- A shelf in a robot's torso that carries the computer and also holds the two outer shells at their sides.
- Datum: middle of the shelf's top face; x across, y fore and aft.
- Four upright posts, 20 x 20, at (±110, ±70). Each has a cross hole for M4 along y, 14 below the datum; the screws come from outside.
- Computer, 1.25 kg, on top: M4 threads at (±70, ±37.5). Radio, 50 g: M3 threads at (-125, ±22). Both are screwed from below.
- A 16 mm panel socket at (136, 0), facing down.
- The shells' inner sides stand 177.5 from the middle at y ±24. They lean outward by 7.4° going down, and turn 3° inward toward front and rear. An M4 screw enters from outside at each of these four places, 13.5 down the slope.
- The nuts can't be reached once the shells are on.
- 10 a year.

One bent sheet can do both jobs, so there are no separate brackets. I use 2 mm 5052-H32, which bends at a 2 mm inner radius without cracking, laser-cut and folded on the brake.

Two flanges, 22 high and 248 long, turn down between the posts and lie flat against their inner faces. They take the post screws and stiffen the span that carries the computer.

Four tabs, 32 wide, turn down at the ends. The shells lean outward below, so the tabs are bent 82.6° and not 90, and each is turned 3° in plan. They then lie flat on the plastic, and the screws don't pull it out of shape.

No hand reaches the back of these joints later. All eight M4 nuts are therefore pressed into 5.4 mm holes before the shelf goes in. The computer, radio and socket have plain holes, cut with the outline.

CAD program (build123d, mm):

```python
"""Lower shelf."""

import math
from build123d import *

CLEAR = {3: 3.4, 4: 4.5, 5: 5.5, 6: 6.6, 8: 9.0}
CLINCH_HOLE = 5.4
POST, POST_X, POST_Y = 20, 110, 70  # 20 x 20 slotted profile on 220 x 140
WALL = 3.2
DRAFT = 3
HEM_Z, HEM_X, HEM_Y, HEM_FULL = 263, 210, 165, 0.55
TOP_Z, TOP_X, TOP_Y, TOP_FULL = 712, 152, 122, 0.62
SIDE_TAPER, CHEST_TAPER = (HEM_X - TOP_X) / (TOP_Z - HEM_Z), (HEM_Y - TOP_Y) / (TOP_Z - HEM_Z)
PANEL_PLAY = 0.5
CHARGE_D = 16
SHEET_T, SHEET_R = 2, 2
SHELVES = {"lower": (480, -1), "upper": (580, 1)}  # top face, tabs down or up
SHELF_Y, SHELF_FLANGE, SHELF_FLANGE_X, SHELF_SCREW_DROP = POST_Y - POST / 2, 22, 124, 14
TAB_Y, TAB_W, TAB_L, TAB_ROOT, TAB_HOLE_AT = 24, 32, 19, 8, 10
PAYLOAD_SOCKET_X = 136
COMPUTER_HOLES = [(x, y) for x in (-70, 70) for y in (-37.5, 37.5)]
RADIO_X = -125
RADIO_HOLES = [(0, -22), (0, 22)]
DOWN = (Align.CENTER, Align.CENTER, Align.MAX)
BOTH = (1, -1)
CORNERS = [(x, y) for y in (-1, 1) for x in BOTH]


def tan(angle):
    return math.tan(math.radians(angle))


def polar(radius, angle):
    return radius * math.cos(math.radians(angle)), radius * math.sin(math.radians(angle))


def moved(points, by):
    return [(x + by[0], y + by[1]) for x, y in points]


def quartered(points):
    """A closed outline from its first quadrant."""
    half = points + [(-x, y) for x, y in reversed(points)]
    return half + [(-x, -y) for x, y in half]


def facing(origin, way):
    return Plane(origin=origin, z_dir=way).location


def bore(diameter, depth):
    """A hole down from each current location."""
    Cylinder(diameter / 2, depth, align=DOWN, mode=Mode.SUBTRACT)


def bent_line(start, heading, legs, thickness, depth=0):
    """One face of a bent strip. legs: lengths and (angle, inner radius); the metal lies to the left."""
    way = Vector(polar(1, heading))
    point = Vector(start) + Vector(polar(depth, heading + 90))
    with BuildLine() as line:
        for leg in legs:
            if isinstance(leg, tuple):
                edge = JernArc(point, way, leg[1] + (thickness - depth if leg[0] > 0 else depth), leg[0])
            else:
                edge = Line(point, point + way * leg)
            point, way = edge @ 1, edge % 1
    return line.edges(), point


def strip(start, heading, legs, thickness):
    (right, right_end), (left, left_end) = (bent_line(start, heading, legs, thickness, depth) for depth in (0, thickness))
    with BuildSketch() as section:
        with BuildLine():
            add([*right, *left])
            Line(start, Vector(start) + Vector(polar(thickness, heading + 90)))
            Line(right_end, left_end)
        make_face()
    return section.sketch


def torso_size(z, wall=0.0):
    """Half width at the seam, depth and fullness of the torso at that height."""
    up = z - HEM_Z
    return (HEM_X - up * SIDE_TAPER - wall * math.hypot(1, SIDE_TAPER, tan(DRAFT)), HEM_Y - up * CHEST_TAPER - wall * math.hypot(1, CHEST_TAPER),
            HEM_FULL + up * (TOP_FULL - HEM_FULL) / (TOP_Z - HEM_Z))


def tab_corner(shelf, side, way):
    """Where a shelf's tab meets the flat side of the torso: the corner of its outer faces, and the side's normal."""
    top, turn = SHELVES[shelf]
    z = top - SHEET_T * (turn > 0)
    return Vector(side * (torso_size(z, WALL)[0] - TAB_Y * tan(DRAFT)), way * TAB_Y, z), Vector(side, way * tan(DRAFT), SIDE_TAPER).normalized()


def tab_bend(shelf):
    """The angle of a shelf's tabs, and how far from the corner their bend begins."""
    angle = 90 + SHELVES[shelf][1] * math.degrees(math.asin(tab_corner(shelf, 1, 1)[1].Z))
    return angle, (SHEET_R + SHEET_T) * tan(angle / 2)


def shell_seat(shelf, side, way):
    """The screw in a tab, on the inside of the torso; z points out."""
    corner, normal = tab_corner(shelf, side, way)
    along = (Vector(0, 0, 1) - normal * normal.Z).normalized() * SHELVES[shelf][1]
    return facing(corner + along * (tab_bend(shelf)[1] + TAB_HOLE_AT), normal)


def tab_root(shelf, side, way):
    """Where the bend of a tab begins, on the underside of its shelf; x points along the tab."""
    corner, normal = tab_corner(shelf, side, way)
    out = Vector(normal.X, normal.Y).normalized()
    return Plane(Vector(corner.X, corner.Y, -SHEET_T) - out * tab_bend(shelf)[1], out, out.cross(Vector(0, 0, 1)))


def shelf_web(shelf):
    end, bend = tab_root(shelf, 1, 1).origin.X - 5, SHELF_Y - SHEET_R - SHEET_T
    return quartered([(end, TAB_Y + TAB_W / 2 + 4), (SHELF_FLANGE_X + 4, bend - 3), (SHELF_FLANGE_X, bend - 3), (SHELF_FLANGE_X, bend)])


def shelf_body(shelf):
    top, turn = SHELVES[shelf]
    bend = SHELF_Y - SHEET_R - SHEET_T
    flange = [(-90, SHEET_R), SHELF_FLANGE - SHEET_R - SHEET_T]
    with BuildPart() as body:
        with BuildSketch():
            Polygon(*shelf_web(shelf), align=None)
        extrude(amount=-SHEET_T)
        for turned in (0, 180):
            extrude(Rot(Z=turned) * (Plane.YZ * strip((bend, -SHEET_T), 0, flange, SHEET_T)), amount=SHELF_FLANGE_X, both=True)
        for side, way in CORNERS:
            extrude(tab_root(shelf, side, way) * strip((-TAB_ROOT, 0), 0, [TAB_ROOT, (turn * tab_bend(shelf)[0], SHEET_R), TAB_L], SHEET_T), amount=TAB_W / 2, both=True)
            with Locations(Pos(Z=-top) * shell_seat(shelf, side, way), facing((side * POST_X, way * SHELF_Y, -SHELF_SCREW_DROP), (0, way, 0))):
                with Locations((0, 0, 1)):
                    bore(CLINCH_HOLE, SHEET_T + 2)
    return body.part


SHELF_EQUIPMENT = [(COMPUTER_HOLES, CLEAR[4]), (moved(RADIO_HOLES, (RADIO_X, 0)), CLEAR[3]), ([(PAYLOAD_SOCKET_X, 0)], CHARGE_D + PANEL_PLAY)]

with BuildPart() as shelf:
    add(shelf_body("lower"))
    for places, diameter in SHELF_EQUIPMENT:
        with Locations(*places):
            bore(diameter, SHEET_T)

result = shelf.part
```
